The last gear of a painting robot's wrist turns the tool flange with 55 N m peak and carries it, with a 10 kg tool, in one crossed roller bearing of 90 × 106 × 8 mm. Counted from the apex of the gear's cone, the bearing lies at 34 to 42 mm and the tool flange begins at 42 mm, with a 49.96 mm pilot that reaches back 4 mm and six M5 screws on a 39.5 mm radius. The driving gear has 26 teeth, module 2.5, an 8 mm face and a 60° pitch cone; the housing is bored to 101 mm behind the bearing, and hoses pass the middle inside a still bronze tube whose 31.88 mm journal carries a rotary seal at 27 mm and ends at 31 mm. One goes into each of 100 robots a year.

Gear and bearing hub are a single short piece, so no joint lies between the teeth and the bearing. It is turned from 16MnCr5, its teeth are milled, and it is case-hardened and ground. At peak the tooth root sees about 260 MPa.

Behind the teeth a disc of 95 mm forms the bearing's shoulder, 3 mm clear of the housing all round. The 90 mm journal is 7.7 mm long, 0.3 mm shorter than the bearing is wide. A bearing ring of this bore may be up to 0.2 mm narrower than its nominal width but not wider, so on a journal of the full 8 mm the tool flange would land on the gear first, and only the press fit would keep the inner ring against that shoulder. With the gear's front face set back to 41.7 mm, the flange clamps even the narrowest ring, and 0.1 mm stays free between flange and gear.

A recess of 50 mm, 4.7 mm deep, centres the flange's pilot and leaves 1 mm beneath it. Six M5 threads, 9 mm deep, stop short of the disc's back. With the front face set back, the flange bears on the inner ring alone and is driven through it, about 46 mm from the axis. At about 10 kN each the screws then hold 6 × 10 × 0.1 × 0.046 = 0.28 kN m by friction, five times the peak.

The 32 mm bore is ground, and the bronze journal runs in it with its seal, which a 2 mm long taper at the toothed end leads in.

The model, in CadQuery:

```python
"""Flange bevel."""

import math
import cadquery as cq

WRIST_BEND = 60
LEAD_IN = 0.5
PRESS = 0.01
PITCH = {3: 0.5, 4: 0.7, 5: 0.8, 6: 1, 8: 1.25, 10: 1.5, 12: 1.75, 16: 2, 20: 2.5}
CORE = {3: 2.5, 4: 3.3, 5: 4.2, 6: 5, 8: 6.8, 10: 8.5, 12: 10.2, 16: 14, 20: 17.5}
DRILL_POINT = 140
CROSSED = (90, 106, 8)
BODY_FRONT = 42
BEVEL_MODULE = 2.5
INNER_TEETH = 26
BEVEL_WIDE = 8
BEVEL_PLAY = 0.01
HOLLOW = 32
HUB_SHOULDER = 95
FLANGE_BOLTS = (5, 39.5, 6, 30)  # a bolt circle: size, radius, count, start
FLANGE_PILOT = 50
GEAR_FRONT = BODY_FRONT - 0.3  # behind the bearing's face, so that the tool flange clamps the inner ring
SEAL_LEAD = (0.7, 2)


def spun(profile):
    """A profile of (radius, z), revolved about the z axis."""
    return cq.Workplane("XZ").polyline(profile).close().revolve(360, (0, 0, 0), (0, 1, 0))


def tapped(size, depth):
    r, end = CORE[size] / 2, depth + 3 * PITCH[size]
    return spun([(0, 0), (size / 2, 0), (size / 2, -depth), (r, -depth), (r, -end), (0, -end - r / math.tan(math.radians(DRILL_POINT / 2)))])


def flank_angle(module, teeth, radius, thinner):
    """Half the angle that an involute tooth of 20 degrees fills at a radius."""
    involute = lambda a: math.tan(a) - a
    base = module * teeth / 2 * math.cos(math.radians(20))
    return (math.pi * module / 2 - thinner) / (module * teeth) + involute(math.radians(20)) - involute(math.acos(min(base / radius, 1)))


def on_shaft(bearing):
    """The radius of a journal that a bearing is pressed onto."""
    return (bearing[0] + PRESS) / 2


JOURNAL = on_shaft(CROSSED)
CONE = math.radians(90 - WRIST_BEND / 2)
ADDENDUM, DEDENDUM = BEVEL_MODULE * 0.9, BEVEL_MODULE * 1.2


def cone_point(teeth, height, toe=False):
    """Radius and z of a point that stands a height over the pitch cone, at the heel or at the toe."""
    reach = BEVEL_MODULE * teeth / 2 / math.sin(CONE)
    share = 1 - BEVEL_WIDE / reach if toe else 1
    return (share * (reach * math.sin(CONE) + height * math.cos(CONE)), share * (reach * math.cos(CONE) - height * math.sin(CONE)))


def gap_flank(teeth, height):
    """A point of a tooth gap's flank at the heel: half the gap's width, and its height over the pitch cone."""
    virtual = teeth / math.cos(CONE)
    pitch = BEVEL_MODULE * virtual / 2
    angle = math.pi / virtual - flank_angle(BEVEL_MODULE, virtual, pitch + height, BEVEL_PLAY)
    return ((pitch + height) * math.sin(angle), (pitch + height) * math.cos(angle) - pitch)


def tooth_gap(teeth):
    def section(share):
        def at(height, side):
            half, rise = gap_flank(teeth, height)
            r, z = cone_point(teeth, rise)
            return cq.Vector(r, side * half, z) * share
        heights = (-DEDENDUM, 0, ADDENDUM + 0.4)
        return cq.Wire.assembleEdges([
            cq.Edge.makeThreePointArc(*(at(h, -1) for h in heights)),
            cq.Edge.makeLine(at(heights[2], -1), at(heights[2], 1)),
            cq.Edge.makeThreePointArc(*(at(h, 1) for h in heights[::-1])),
            cq.Edge.makeLine(at(heights[0], 1), at(heights[0], -1)),
        ])
    return cq.Solid.makeLoft([section(0.74), section(1.13)], True)


def crown(teeth, bore):
    """The toothed end of a blank, from its bore out to the heel."""
    dish, tip = cone_point(teeth, -DEDENDUM - 0.6, toe=True), cone_point(teeth, ADDENDUM)
    mouth = [(bore / 2, dish[1] + SEAL_LEAD[1]), (bore / 2 + SEAL_LEAD[0], dish[1])]
    return [*mouth, dish, cone_point(teeth, ADDENDUM, toe=True), tip]


def bevel_gear(profile, teeth):
    gap = tooth_gap(teeth)
    gaps = [gap.rotate(cq.Vector(0, 0, 0), cq.Vector(0, 0, 1), 360 * k / teeth) for k in range(teeth)]
    return spun(profile).cut(cq.Workplane("XY").newObject(gaps))


INNER_TIP = cone_point(INNER_TEETH, ADDENDUM)[0]
FLANGE_BEVEL_PROFILE = [
    *crown(INNER_TEETH, HOLLOW),
    (INNER_TIP, 28),
    (HUB_SHOULDER / 2, 28),
    (HUB_SHOULDER / 2, BODY_FRONT - CROSSED[2]),
    (JOURNAL, BODY_FRONT - CROSSED[2]),
    (JOURNAL, GEAR_FRONT - LEAD_IN),
    (JOURNAL - LEAD_IN, GEAR_FRONT),
    (FLANGE_PILOT / 2 + LEAD_IN, GEAR_FRONT),
    (FLANGE_PILOT / 2, GEAR_FRONT - LEAD_IN),
    (FLANGE_PILOT / 2, BODY_FRONT - 5),
    (HOLLOW / 2, BODY_FRONT - 5),
]
HALF_INNER = 180 / INNER_TEETH
FLANGE_THREAD = 9

size, radius, count, start = FLANGE_BOLTS
thread = tapped(size, FLANGE_THREAD).val()
threads = (
    cq.Workplane("XY", origin=(0, 0, GEAR_FRONT))
    .polarArray(radius, start - HALF_INNER, 360, count)
    .eachpoint(lambda loc: thread.moved(loc), True)
)

result = bevel_gear(FLANGE_BEVEL_PROFILE, INNER_TEETH).cut(threads)
```
